This bracket holds a carriage's side plate square to a girder, above the girder's tube. Take the plate's face and the tube's axis as datums. The tube is 304 mm in diameter and ends in a flange, 420 mm in diameter and 12 mm thick, that is bolted to the plate. A stiffening strip on top of it, 212 mm above the axis, ends 814 mm from the plate. Three M12 bolts enter the plate from the girder side, 85 mm out from the axis and at heights of 265, 415 and 565 mm. The plate's upper edge is at 693 mm. Cables cross 45 to 85 mm from the plate, 165 to 185 mm above the axis, and need a free way. On one of the two in each machine, a 40 mm conduit is fixed along the outside, rising from 186 mm high at 756 mm out to 575 mm high at 156 mm. The wheels tilt the carriage with up to 1.6 kN m per girder, shared with a bracket below. Wet air with ammonia; 60 a year.

With the lower bracket's bolts mirrored below, the bolt groups' centres are 830 mm apart, so 1.6 kN m becomes a pull of 1.9 kN. That is light for three M12 bolts. What matters is a deep, stiff corner.

I cut 6 mm stainless 304 by laser and fold it once: a 70 mm flange against the plate and an 812 mm web that stands on the tube's flank. The web is 680 mm high at the plate and slopes down to 212 mm, where the strip takes over. The slope also follows the conduit.

Near the plate the web and flange start at 215 mm, which clears the tube's flange, 210 mm high, and leaves the cables their way. A window in the web lets the lowest bolt in from the side. Two notches in the foot leave three tabs for welding to the tube. A slot 130 mm high relieves the fold at the middle bolt.

The model, in CadQuery:

```python
"""Upper gusset right."""

import math
import cadquery as cq

PLATE_T = 6
BEND = 1.5  # inner radius of every fold, in thicknesses
SEAM = 0.1  # gap where a plate is notched round another for welding
CLEAR = {5: 5.5, 6: 6.6, 8: 9, 10: 11, 12: 13.5, 14: 15.5, 16: 17.5, 20: 22}  # ISO 273 clearance holes
TUBE_D = 304
STRIP_TOP = 212
GUSSET_Y, GUSSET_L, GUSSET_FLANGE, GUSSET_ROOT = 129, 812, 70, 215  # outer face from the tube's axis, length, flange, start of the flange
GUSSET_UPPER = (680, 30)
GUSSET_FOOT = math.sqrt((TUBE_D / 2) ** 2 - (GUSSET_Y - PLATE_T) ** 2) + SEAM
GUSSET_WINDOW = ((130, 225), (590, 225), (305, 388), (130, 388))
GUSSET_NOTCHES, GUSSET_NOTCH, GUSSET_SLOT = (345, 620), (140, 30), (345, 475)
GUSSET_BOLT_Y, GUSSET_BOLTS_Z = 85, (265, 415, 565)


def angle(a, b, t, height):
    """A folded L, its heel at the origin and its legs ending at x = a and y = b."""
    r = (BEND + 1) * t
    return (
        cq.Workplane("XY")
        .moveTo(r, 0)
        .lineTo(a, 0)
        .lineTo(a, t)
        .lineTo(r, t)
        .tangentArcPoint((t, r), relative=False)
        .lineTo(t, b)
        .lineTo(0, b)
        .lineTo(0, r)
        .tangentArcPoint((r, 0), relative=False)
        .close()
        .extrude(height)
    )


def gusset(height, level, mirrored):
    """Its heel is the origin, the web runs along +x (along -x if mirrored, as here), and z counts from the tube's axis."""
    outline = (
        cq.Workplane("XZ")
        .polyline([(0, GUSSET_ROOT), (100, GUSSET_ROOT), (135, GUSSET_FOOT), (GUSSET_L, GUSSET_FOOT), (GUSSET_L, STRIP_TOP), (level, height), (0, height)])
        .close()
        .extrude(-GUSSET_FLANGE)
    )
    window = cq.Workplane("XZ").polyline(GUSSET_WINDOW).close().extrude(-GUSSET_FLANGE).edges("|Y").fillet(24)
    notches = (  # the tabs between are welded to the tube
        cq.Workplane("XZ")
        .pushPoints([(x, GUSSET_FOOT) for x in GUSSET_NOTCHES])
        .rect(GUSSET_NOTCH[0], 2 * GUSSET_NOTCH[1])
        .extrude(-GUSSET_FLANGE)
        .edges("|Y")
        .fillet(6)
    )
    slot = (  # relief through the fold
        cq.Workplane("XY", origin=(0, 0, GUSSET_SLOT[0]))
        .box(80, 44, GUSSET_SLOT[1] - GUSSET_SLOT[0], centered=(True, True, False))
    )
    bores = (
        cq.Workplane("YZ")
        .pushPoints([(GUSSET_Y - GUSSET_BOLT_Y, z) for z in GUSSET_BOLTS_Z])
        .circle(CLEAR[12] / 2)
        .extrude(PLATE_T)
    )
    plate = (
        angle(GUSSET_L, GUSSET_FLANGE, PLATE_T, height)
        .intersect(outline)
        .cut(window)
        .cut(notches)
        .cut(slot)
        .cut(bores)
    )
    return plate.mirror("YZ") if mirrored else plate


result = gusset(*GUSSET_UPPER, True)
```
